When a vacuum switch opens, its arc throws out metal vapour that would coat the ceramic tube and short it. This part catches the vapour. It touches no live metal and floats electrically. Quantity: 20,000 a year.

Measure from the plane where the contacts meet, z = 0, positive toward the fixed end. The contacts are 26 mm across. Above them an 18 mm stem runs up to an end cap at z = 37. Below, a 38 mm dish, its rim rolled to 1.25 mm radius, stands between z = −16 and −13, and travels 6 mm down and 2 mm up. Under it is a 35 mm bellows, reaching to z = −58. Keep 4 mm of vacuum to all of these.

The ceramic's bore is 52 mm. Its rib, 42 mm inside, offers you a 45° seat from 52 mm diameter at z = −12 to 42 mm at z = −7. You enter from below and are brazed there at about 830 °C. Impulses reach 60 kV.

Copper condenses vapour well because it carries heat away quickly, and it draws deep. The shield is a stepped cup of 0.6 mm oxygen-free sheet.

Two diameters follow from the neighbours. The upper part is 40 mm, to pass the 42 mm rib, and leaves 6.4 mm round the contacts. The skirt is 48 mm, which leaves 4.4 mm round the moving dish and 2 mm to the ceramic. The 45° step between them rests on the rib, so the part locates itself by its own weight when stacked upside down.

It is 60 mm long, from z = −36 to 24. The top closes in to a 30 mm hole, 6 mm clear of the stem.

A cut sheet edge would concentrate the field, so both ends are curled inward at 1.25 mm radius. The curls stay open so that no gas is trapped. The lower curl comes closest to a live part: 4.0 mm from the bellows.

The model, in CadQuery:

```python
"""Vapour shield. A stepped cup, mouth at z = 0, with both ends curled inward; the step seats on the envelope's rib."""

import math

import cadquery as cq

SHIELD_D, SHIELD_L, SHIELD_T, SHIELD_R, SHIELD_HOLE = 40, 60, 0.6, 3.2, 30
SKIRT_D, SKIRT_L, STEP_R = 48, 26, 2.4  # wide end of the vapour shield
CURL_R, RIM_CURL, HOLE_CURL = 1.25, 270, 210  # the cut edges are rolled out of the field

step = (SKIRT_D - SHIELD_D) / 2
setback = STEP_R * math.tan(math.radians(22.5))  # from a corner of the 45 degree step to its tangent point


def on_arc(centre, radius, angle):
    a = math.radians(angle)
    return centre[0] + radius * math.cos(a), centre[1] + radius * math.sin(a)


# bends from mouth to lip: centre, outside radius, inside radius, start angle, end angle
bends = [
    ((SKIRT_D / 2 - CURL_R, CURL_R), CURL_R, CURL_R - SHIELD_T, 360 - RIM_CURL, 360),
    ((SKIRT_D / 2 - STEP_R, SKIRT_L - setback), STEP_R, STEP_R - SHIELD_T, 0, 45),
    ((SHIELD_D / 2 + STEP_R, SKIRT_L + step + setback), STEP_R, STEP_R + SHIELD_T, 225, 180),
    ((SHIELD_D / 2 - SHIELD_R, SHIELD_L - SHIELD_R), SHIELD_R, SHIELD_R - SHIELD_T, 0, 90),
    ((SHIELD_HOLE / 2 + CURL_R, SHIELD_L - CURL_R), CURL_R, CURL_R - SHIELD_T, 90, 90 + HOLE_CURL),
]

# up the outside of the sheet and back down the inside
arcs = [(c, outer, a, b) for c, outer, inner, a, b in bends]
arcs += [(c, inner, b, a) for c, outer, inner, a, b in reversed(bends)]

centre, radius, start, end = arcs[0]
profile = cq.Workplane("XZ").moveTo(*on_arc(centre, radius, start))
for (centre, radius, start, end), following in zip(arcs, arcs[1:] + arcs[:1]):
    profile = profile.threePointArc(
        on_arc(centre, radius, (start + end) / 2), on_arc(centre, radius, end)
    ).lineTo(*on_arc(*following[:3]))

result = profile.close().revolve(360, (0, 0, 0), (0, 1, 0))
```
